This closes the electrics end of a hoist that works above people's heads and gets knocked. Datum: the drum's axis and the housing's flat rim.
- The rim's opening is symmetrical; half of it runs through (67, −104), (110, −61), (110, 42), (80, 75) and (78, 127) mm.
- The housing is 236 mm wide there, from −112 to 135 mm high.
- M6 threads in the rim: (±101, 88) and (±97, −97) mm.
- Inside, a 220 V drive 50 mm wide, from −70 to 80 mm high, stands 112 mm out from the rim; leads reach 130 mm.
- A 60 × 60 × 15 mm fan with M4 threads on a 50 mm square sits inside the flank toward the arm's tip, the left one seen from the front, 10 mm below the axis and 55 mm from the rim. It draws air in; fingers must stay out.
- Electricians open the cover from the front.
- 100 a year, for dry halls.

Knocks and a faceted shape speak for a casting, and 100 a year for a sand pattern. The cover is A356 with 4.5 mm walls, which grow to about 5.5 mm toward the end. The core is inset by 3.75 mm there for the sake of the two steep flanks beside the top: with half the wall, 2.25 mm, they would thin to about 3 mm, which is thin for sand and for knocks. This way they keep about 4.4 mm.

It is 165 mm deep, which leaves about 30 mm beyond the leads. The sides run nearly straight for 110 mm, drawn in by only 3 mm for draft, and then slope to a smaller end. That gives the fan a flat flank over 100 mm high. Air enters through 37 holes of 6 mm, too small for a finger, with four 4.5 mm screw holes round them.

The screws sit outside the dome on four ears, so a straight key reaches them from the front. The ears are cast 10 mm thick and spot-faced to 8 mm over 12 mm, because a cast face would seat the heads crooked. Only the rim, the spot faces and the holes are machined. The metal cover closes over 220 V and must be earthed, so the spot faces are masked when it is painted, and the screws join it to the housing. The housing's designer is asked to keep the four M6 threads free of paint too, and to have the housing itself earthed. The upper part of the end leans back by 8°.

The model, in CadQuery:

```python
"""Front cover."""

import math
import cadquery as cq

HOUSING_TOP = 135
HOUSING_FLOOR = -112
CAST_STOCK = 2
COVER_RIM = [(70, HOUSING_FLOOR), (118, -64), (118, 45), (88, 78), (86, HOUSING_TOP)]
FRONT_ROWS = [(110, [(68, -108), (115, -62), (115, 42), (85, 76), (83, 131)]), (165, [(64, -76), (82, -58), (82, 14), (78, 48), (77, 82)])]
COVER_WALL, COVER_R, BROW_Z, BROW_ANGLE = 4.5, 10, 12, 8
COVER_EARS, COVER_EAR_D, COVER_EAR_T = [(101, 88), (97, -97)], 18, 10
COVER_SEAT_D, COVER_SEAT_Z = 12, COVER_EAR_T - CAST_STOCK  # a spot face under each screw's head, masked from paint to earth the cover
FAN_AT = (-10, 55)
FAN_SCREW = 25
VENT_D = 6
VENT_PITCH = 8
CLEAR = {3: 3.4, 4: 4.5, 5: 5.5, 6: 6.6, 8: 9, 10: 11, 12: 13.5, 16: 18}
SIDES = (-1, 1)
CORNERS = [(a, b) for a in SIDES for b in SIDES]


def outline(points, z=0, radius=0):
    """A closed wire through the points, its corners rounded."""
    wire = cq.Wire.makePolygon([cq.Vector(x, y, z) for x, y in points], close=True)
    return wire.fillet2D(radius, wire.Vertices()) if radius else wire


def both_halves(half):
    return [*half, *[(-x, y) for x, y in reversed(half)]]


def inset(half, by):
    """The half outline moved inward on every side."""
    points = [cq.Vector(*p) for p in both_halves(half)]
    moved = []
    for k in range(len(half)):
        a, b = (points[k] - points[k - 1]).normalized(), (points[k + 1] - points[k]).normalized()
        corner = points[k] + cq.Vector(-a.y - b.y, a.x + b.x) * (by / (1 + a.dot(b)))
        moved.append((corner.x, corner.y))
    return moved


COVER_SCREWS = [(s * x, z) for x, z in COVER_EARS for s in SIDES]
FAN_SCREWS = [(a * FAN_SCREW, b * FAN_SCREW) for a, b in CORNERS]
INLET_HOLES = [spot for spot in [((i + j / 2) * VENT_PITCH, j * VENT_PITCH * math.sin(math.radians(60))) for j in range(-3, 4) for i in range(-3, 4)] if math.hypot(*spot) < FAN_SCREW]


def cover_body(rows, wall=0):
    """The faceted dome, or with a wall the room inside it; the end leans back above the brow."""
    (knee, knee_half), (end, end_half) = rows
    sections = [(0, COVER_RIM, wall), (knee - wall / 2.5, knee_half, wall), (end - wall, end_half, wall / 1.2)]  # the last inset keeps the steep flanks beside the top over 4 mm thick
    dome = cq.Solid.makeLoft([outline(both_halves(inset(half, by)), z, COVER_R - by) for z, half, by in sections], True)
    lean = math.radians(BROW_ANGLE)
    brow = cq.Plane(origin=(0, BROW_Z, end - wall), xDir=(1, 0, 0), normal=(0, math.sin(lean), math.cos(lean)))
    return cq.Workplane(obj=dome).cut(cq.Workplane(brow).rect(400, 400).extrude(50))


def cover_blank(rows):
    """The dome with four ears in its corners."""
    blank = cover_body(rows)
    for x, y in COVER_SCREWS:
        inward = cq.Vector(-x, -y).normalized()
        plane = cq.Plane(origin=cq.Vector(x, y) + inward * 10, xDir=inward, normal=(0, 0, 1))
        ear = cq.Workplane(plane).slot2D(20 + COVER_EAR_D, COVER_EAR_D).extrude(COVER_EAR_T, taper=2)
        blank = blank.union(ear)
    return blank


def cover(rows):
    return (
        cover_blank(rows)
        .cut(cover_body(rows, COVER_WALL))
        .copyWorkplane(cq.Workplane("XY", origin=(0, 0, COVER_EAR_T)))
        .pushPoints(COVER_SCREWS)
        .cboreHole(CLEAR[6], COVER_SEAT_D, COVER_EAR_T - COVER_SEAT_Z, depth=COVER_EAR_T)
    )


FLANK_DRAFT = (COVER_RIM[1][0] - FRONT_ROWS[0][1][1][0]) / FRONT_ROWS[0][0]
FAN_FLANK = cq.Plane(origin=(FAN_AT[1] * FLANK_DRAFT - COVER_RIM[1][0], *FAN_AT), xDir=(0, -1, 0), normal=(-1, 0, FLANK_DRAFT))

shell = cover(FRONT_ROWS)
for spots, diameter in ((INLET_HOLES, VENT_D), (FAN_SCREWS, CLEAR[4])):
    shell = (
        shell.copyWorkplane(cq.Workplane(FAN_FLANK).workplane(offset=1))
        .pushPoints(spots)
        .hole(diameter, COVER_WALL + 2)
    )

result = shell
```
